A knotting hook turns once in each tie, and for the rest of the cycle this shoe on its 7.96 mm shank must hold it within 2° either way, by facing a flat rim that slides past at 93 rpm. Measured from the shank's axis and lower end, the rim's face is 9.8 mm away and reaches from 3 mm below to 12.5 mm above; the rim has an 83.5° gap in which hook and shoe make their turn, with a wheel's face then 19 mm from the axis and a pinion 14 mm above the shank's end. Cord caught on the hook's bill, 22 mm off the axis, snaps at 110 N, so the shoe must hold 110 × 22 = 2,420 N mm, in weekly grease that collects grit, and 300 are made a year.

A flat on a round disc does the locking: it faces the rim while the hook stands, and the disc can turn freely in the rim's gap. The flat is 9.55 mm from the axis, which leaves 0.25 mm to the rim. On a 28 mm disc it is 20.5 mm long, so its corner touches after about 0.25 / 10.2 = 0.025 rad, or 1.4°.

That corner takes 2,420 / 10.2 = 237 N against a sliding face. The shoe is therefore turned from 16MnCr5 and case-hardened, and its bore and flat are ground.

The disc is 5.5 mm thick and faces only the rim's outer edge. Below it the hub is 17 mm across, so it stays 1.3 mm behind the rim's face at any angle and never needs the gap. A 2 mm cross pin through the hub holds the shoe to the shank, with 2,420 / 8 = 303 N in each of its two shear planes.

CAD program (OpenSCAD, mm):

```openscad
// Lock shoe.

$fn = 96;

LEAD_IN = 0.5;
SHOE_Z = -83;
SHOE_R = 14;
SHOE_FLAT = 9.55;
SHOE_PIN_Z = -79.5;
SHOE_L = 12.5;
SHOE_HUB_D = 17;
SHOE_HUB_L = 7;

edge = 0.3;        // chamfer at both ends of the shoe
hub_fillet = 0.8;  // between the hub and the head
bore_d = 8;
pin_d = 2;
eps = 0.01;

// The hub and the head, turned about Z.
module body() {
    hub_r = SHOE_HUB_D / 2;
    rotate_extrude()
        polygon(concat(
            [[0, 0], [hub_r - edge, 0], [hub_r, edge]],
            [for (a = [180:-5:90])
                [hub_r + hub_fillet + hub_fillet * cos(a),
                 SHOE_HUB_L - hub_fillet + hub_fillet * sin(a)]],
            [[SHOE_R, SHOE_HUB_L], [SHOE_R, SHOE_L - edge],
             [SHOE_R - edge, SHOE_L], [0, SHOE_L]]
        ));
}

// A cone that opens the mouth of a bore, from z = 0 up.
module lead_in(d) {
    translate([0, 0, -eps])
        cylinder(h = 2 * LEAD_IN + eps, r1 = d / 2 + LEAD_IN + eps, r2 = d / 2 - LEAD_IN);
}

// A through bore with a lead-in at both ends.
module fitted_bore(d, length) {
    translate([0, 0, -eps])
        cylinder(h = length + 2 * eps, d = d);
    lead_in(d);
    translate([0, 0, length])
        mirror([0, 0, 1])
            lead_in(d);
}

difference() {
    body();

    // flat
    translate([SHOE_FLAT, -SHOE_R - eps, -eps])
        cube([SHOE_R + 1 - SHOE_FLAT, 2 * (SHOE_R + eps), SHOE_L + 2 * eps]);

    fitted_bore(bore_d, SHOE_L);

    // pin hole across the hub
    translate([0, -SHOE_HUB_D / 2 - eps, SHOE_PIN_Z - SHOE_Z])
        rotate([-90, 0, 0])
            cylinder(h = SHOE_HUB_D + 2 * eps, d = pin_d);
}
```
